Inside the sealed pod of a pool robot, the battery lies under two electric motors. We need a part that holds the battery down, keeps motor heat and brush sparks away from the cells, and carries the main board.

Datum: the pod's floor, at its centre. The pack is six round cells side by side along x, 18.5 mm each, 71 mm long, 290 g. Two foam pads, 30 × 56 × 4 mm, go on it at x = ±37 and should be squeezed to 2.8 mm. Four posts with 2.3 mm holes stand at (±36, ±40.5), 21.3 mm high.

The motor cans are 35.8 mm across, their common axis along y at 38.5 mm; they begin 13 mm from the centre each way and may reach 60 °C. The board's underside is at 29.5 mm, with holes at (24, ±25) and (53, ±25). It is 1.6 mm thick. The screws for posts and board are thread-forming, 2.9 × 9.5 mm.

The pod is 121 × 89 mm inside at that height. 50,000 a year.

Sparks on one side and lithium cells on the other call for a plastic that puts itself out, so this is moulded in flame-retardant ABS V0.

A 2 mm plate rests on the four posts. Its underside is then 2.8 mm above the pack, which is the squeeze that the pads need. Two ribs, 1.6 mm wide and standing 3 mm above the plate, stiffen it between the posts.

A flat plate would run into the cans, whose lowest line is 20.6 mm above the floor. So the middle dips into an open-ended trough, 72 mm long with a 1.6 mm wall. It leaves 0.8 mm of air round the cans and sinks into the valley between the two middle cells, about 1.1 mm clear of them. It is an unbroken screen along that length.

Four bosses, 6.4 mm across at the top, lift the board to 29.5 mm and take thread-forming screws. Their holes are 8.2 mm deep and open toward the pack. Through the board, a 9.5 mm screw goes 7.9 mm in and ends 0.3 mm short of the plate's underside. A 13 mm one would come out 3.2 mm, and at x = 24 the round cell is only 3.6 mm away. That leaves 0.4 mm, which is too little beside a lithium cell, so no longer screw may be used here.

CAD program (FreeCAD, mm):

```python
"""Battery clamp. Holds the pack down, screens it from the motors' heat and sparks, and carries the main board.
x and y start at the pod's centre, but z counts from the pool floor: the pod's floor is at z = 62.5."""

import math
import FreeCAD as App
import Part
from FreeCAD import Vector

WALL = 2.5
DRAFT = 1
PILOT_D = 2.3
CLEAR_D = 3.4
BOSS_D = 6.4
SEAM_Z = 57  # a joint in the robot's body, below the pod
DECK_Z = SEAM_Z + WALL
AXIS_Z = 101  # the motors' axis
MOTOR_D = 35.8
POD_WALL = 3
POD_FLOOR = DECK_Z + POD_WALL
CELL_D = 18.5
PAD_SQUEEZED = 2.8
CLAMP_Z, CLAMP_T, CLAMP_SCREWS = POD_FLOOR + CELL_D + PAD_SQUEEZED, 2, [(36, 40.5)]
SHIELD_GAP, SHIELD_T, SHIELD_L = 0.8, 1.6, 72  # the clamp's trough between motors and cells
MAIN_AT = (38.5, 0, 92)
MAIN_HOLES = [(14.5, 25)]


def corners(*spots):
    """Each spot in all four quarters."""
    return list(dict.fromkeys((sx * x, sy * y) for x, y in spots for sx in (1, -1) for sy in (1, -1)))


def post(x, y, z0, z1, d, draft=DRAFT):
    """A round boss or core pin, d across at z0."""
    way, high = Vector(0, 0, math.copysign(1, z1 - z0)), abs(z1 - z0)
    if not draft:
        return Part.makeCylinder(d / 2, high, Vector(x, y, z0), way)
    tip = d / 2 - high * math.tan(math.radians(draft))
    return Part.makeCone(d / 2, tip, high, Vector(x, y, z0), way)


def pilot(x, y, z0, z1):
    """The cored hole of a thread-forming screw that enters at z0, with its lead-in."""
    way, r, high = math.copysign(1, z1 - z0), PILOT_D / 2, abs(z1 - z0)
    lead_in = Part.makeCone(r + 0.4, r, 0.5, Vector(x, y, z0), Vector(0, 0, way))
    core = Part.makeCone(r, r - high / 110, high - 0.5, Vector(x, y, z0 + 0.5 * way), Vector(0, 0, way))
    return lead_in.fuse(core)


def pad(x, y, z0, z1, w, l, draft=DRAFT):
    """A block, rib or pocket, w by l at z0."""
    inset = abs(z1 - z0) * math.tan(math.radians(draft))
    wires = []
    for z, u, v in [(z0, w / 2, l / 2), (z1, w / 2 - inset, l / 2 - inset)]:
        points = [Vector(x + sx * u, y + sy * v, z) for sx, sy in [(-1, -1), (1, -1), (1, 1), (-1, 1)]]
        wires.append(Part.makePolygon(points + points[:1]))
    return Part.makeLoft(wires, True, True)


def both_sides(points):
    """The corners of a symmetric outline from those of its right half."""
    return points + [(-x, y) for x, y in points[::-1]]


MAIN_SCREWS = [(MAIN_AT[0] + x, y) for x, y in corners(*MAIN_HOLES)]

(x, y), = CLAMP_SCREWS
end, trough = SHIELD_L / 2, MOTOR_D + 2 * SHIELD_GAP
half = [(x - 5, -end), (x - 5, -y - 3.4), (x + 5, -y - 3.4), (x + 5, -30), (58, -30)]
points = [Vector(u, v, CLAMP_Z) for u, v in both_sides(half + [(u, -v) for u, v in half[::-1]])]
plate = Part.Face(Part.makePolygon(points + points[:1])).extrude(Vector(0, 0, CLAMP_T))
plate = plate.makeFillet(2, [e for e in plate.Edges if e.BoundBox.ZLength > CLAMP_T / 2])

shield = Part.makeCylinder(trough / 2 + SHIELD_T, SHIELD_L, Vector(0, -end, AXIS_Z), Vector(0, 1, 0))
shield = shield.common(Part.makeBox(40, SHIELD_L + 2, CLAMP_Z + 1 - POD_FLOOR, Vector(-20, -end - 1, POD_FLOOR)))
clamp = plate.fuse(shield).removeSplitter()
clamp = clamp.cut(Part.makeCylinder(trough / 2, SHIELD_L + 2, Vector(0, -end - 1, AXIS_Z), Vector(0, 1, 0)))

ribs = [pad(side * x, 0, CLAMP_Z + 1, CLAMP_Z + 5, 1.6, 2 * y - 9) for side in (1, -1)]
bosses = [post(u, v, MAIN_AT[2], CLAMP_Z + 1, BOSS_D, -DRAFT) for u, v in MAIN_SCREWS]
clamp = clamp.multiFuse(ribs + bosses).removeSplitter()

holes = [pilot(u, v, MAIN_AT[2], CLAMP_Z) for u, v in MAIN_SCREWS]
holes += [post(u, v, CLAMP_Z, CLAMP_Z + CLAMP_T, CLEAR_D, 0) for u, v in corners(*CLAMP_SCREWS)]
for hole in holes:
    clamp = clamp.cut(hole)

result = clamp.removeSplitter()
Part.show(result)
```
